The fixed end of a 16 mm ball screw needs a housing. Heights count from its seat on the slide's base, and stations forward from the base's rear end, where an end plate stands that must take no load.

The screw's axis is at height 26 mm. Two angular contact bearings, 12 x 28 x 8, have their front face at station 18, with a 22 x 3 shaft seal ahead of them. A cap clamps them from behind with four M4 on a 38 mm circle. A rubber ring bumper, 34 mm across and 25 long, has its free face at station 73.

The base offers M6 threads at stations 28 and 41, ±13.5 mm, and 4 mm dowels at 8 and 42 on the centre line. The carriage passes over the housing with a tunnel 42 mm wide and 46.3 mm high.

Screw thrust is 1,020 N both ways; a runaway pushes the bumper rearward with 7.7 kN. The axis must hold its height within 0.02 mm. 1,200 a year.

What rules this housing is the tunnel that passes over it. A foot with side flanges won't go through, so the screws stand within the block's own 40 mm and reach down from the top. Beside the 28 mm bearing bore there is no room for them. They sit ahead of it, beside the 18 mm hole for the screw, with their heads sunk 9 mm.

The block is milled from 6061-T6. The foot is cut first and the bearing and seal seats are bored from it, which holds the axis height. The bearing seat is 17.5 mm deep for a 16 mm pair, so the cap can enter and clamp.

The bumper sits in a recess 3 mm deep in the front face. Its push tips the block by 7.7 kN x 26 mm = 200 N m, about 1.7 kN on each front screw, and the dowels help against sliding. The rear face stays 0.5 mm clear of the end plate.

The model, in OpenSCAD:

```openscad
/*
Bearing housing, drawn lying down: x across the slide, y the height, z toward the rear.

y counts from the base's underside, so the seat lies at y = 11 and the screw's axis at y = 37.
z = 0 is the block's rear face, at station 0.5, and forward is minus.
HOME, HOUSING_X and REAR_STOP_X are stations from the base's rear end, also with forward as minus.
*/

$fn = 96;
eps = 0.01;

// by thread size
PITCH = [[3, 0.5], [4, 0.7], [5, 0.8], [6, 1.0]];
CORE = [[3, 2.5], [4, 3.3], [5, 4.2], [6, 5.0]];
CLEAR = [[3, 3.4], [4, 4.5], [5, 5.5], [6, 6.6]];
SINK = [[3, 6.0], [4, 7.5], [5, 9.0], [6, 11.0]];
DRILL_POINT = 140;
RUN_OUT = 3;  // pitches of drilled hole under a blind thread
LEAD_IN = 0.5;
DOWEL_FREE = 4.02;
DOWEL_HOLE = 6.5;
OVERTRAVEL = 10;
HOME = -88;  // middle of the carriage
SCREW_H = 37;
PAD_H = 11;
SCREW_ROOM = 18;  // the hole wherever the screw passes a wall
NUT_FLANGE_T = 10;
NUT_FACE = -NUT_FLANGE_T / 2;  // from the middle of the carriage
BUMPER_L = 25;
BUMPER_SEAT_D = 34.1;
BUMPER_SEAT = 3;
REAR_STOP_X = HOME + OVERTRAVEL + NUT_FACE + NUT_FLANGE_T;
FIXED_OD = 28;
HOUSING_X = -0.5;  // it stands clear of the end plate
HOUSING_W = 40;
HOUSING_L = HOUSING_X - REAR_STOP_X - BUMPER_L + BUMPER_SEAT;
HOUSING_TOP = 56;
HOUSING_SEAT = 17.5;
HOUSING_SCREWS = [for (x = [-27.5, -40.5], y = [-13.5, 13.5]) [x, y]];
HOUSING_SINK = 9;
HOUSING_DOWELS = [[-7.5, 0], [-41.5, 0]];
RETAINER_PCD = 38;
RETAINER_THREAD = 8.5;
SEAL_D = 22;
SEAL_SEAT = 3.5;

// Four spots at 45 degrees on a pitch circle about (0, centre).
function square(pcd, centre = 0) =
    let (half = pcd / 2 * cos(45))
    [for (x = [-half, half], y = [-half, half]) [x, centre + y]];

// The length of a drill's point.
function point(d) = d / 2 / tan(DRILL_POINT / 2);

function drill_depth(m, deep) = deep + RUN_OUT * lookup(m, PITCH);

// A cutter revolved about z through (radius, z) corners, from its rim at z = 0 down to the axis.
module turned(corners) {
    rotate_extrude()
        polygon(concat([[0, eps], [corners[0][0], eps]], corners));
}

// A blind thread over its tap drill.
module tapped(m, deep) {
    core = lookup(m, CORE);
    end = drill_depth(m, deep);
    turned([[m / 2, 0], [m / 2, -deep], [core / 2, -deep], [core / 2, -end], [0, -end - point(core)]]);
}

// A blind dowel hole with a lead-in.
module reamed(d, deep, run_out = 1.0) {
    pilot = round(d) - 0.2;
    turned([
        [d / 2 + 0.3, 0], [d / 2, -0.3], [d / 2, -deep],
        [pilot / 2, -deep], [pilot / 2, -deep - run_out], [0, -deep - run_out - point(pilot)]
    ]);
}

module drilled(d, deep) {
    translate([0, 0, -deep])
        cylinder(d = d, h = deep + eps);
}

// A counterbored through hole for a cap screw.
module sunk(m, sink, deep) {
    drilled(lookup(m, CLEAR), deep + eps);
    drilled(lookup(m, SINK), sink);
}

// A seat with a lead-in.
module bored(d, deep, edge = LEAD_IN) {
    turned([[d / 2 + edge, 0], [d / 2, -edge], [d / 2, -deep], [0, -deep]]);
}

// The face of a lying block that looks up at height h; spots on it are (station, across).
module level(h, spots) {
    for (s = spots)
        translate([s[1], h, s[0]])
            rotate([-90, 0, 0])
                children();
}

// The face of a lying block that looks down at height h; spots on it are (station, across).
module sole(h, spots) {
    for (s = spots)
        translate([-s[1], h, s[0]])
            rotate([90, 0, 0])
                children();
}

module housing() {
    difference() {
        translate([-HOUSING_W / 2, PAD_H, -HOUSING_L])
            cube([HOUSING_W, HOUSING_TOP - PAD_H, HOUSING_L]);

        translate([0, SCREW_H, 0]) {
            drilled(SCREW_ROOM, HOUSING_L + eps);
            bored(FIXED_OD, HOUSING_SEAT);
        }
        translate([0, SCREW_H, -HOUSING_SEAT])
            bored(SEAL_D, SEAL_SEAT);
        translate([0, SCREW_H, -HOUSING_L])
            rotate([180, 0, 0])
                bored(BUMPER_SEAT_D, BUMPER_SEAT);
        for (s = square(RETAINER_PCD, SCREW_H))
            translate(s)
                tapped(4, RETAINER_THREAD);
        level(HOUSING_TOP, HOUSING_SCREWS)
            sunk(6, HOUSING_SINK, HOUSING_TOP - PAD_H);
        sole(PAD_H, HOUSING_DOWELS)
            reamed(DOWEL_FREE, DOWEL_HOLE);
    }
}

housing();
```
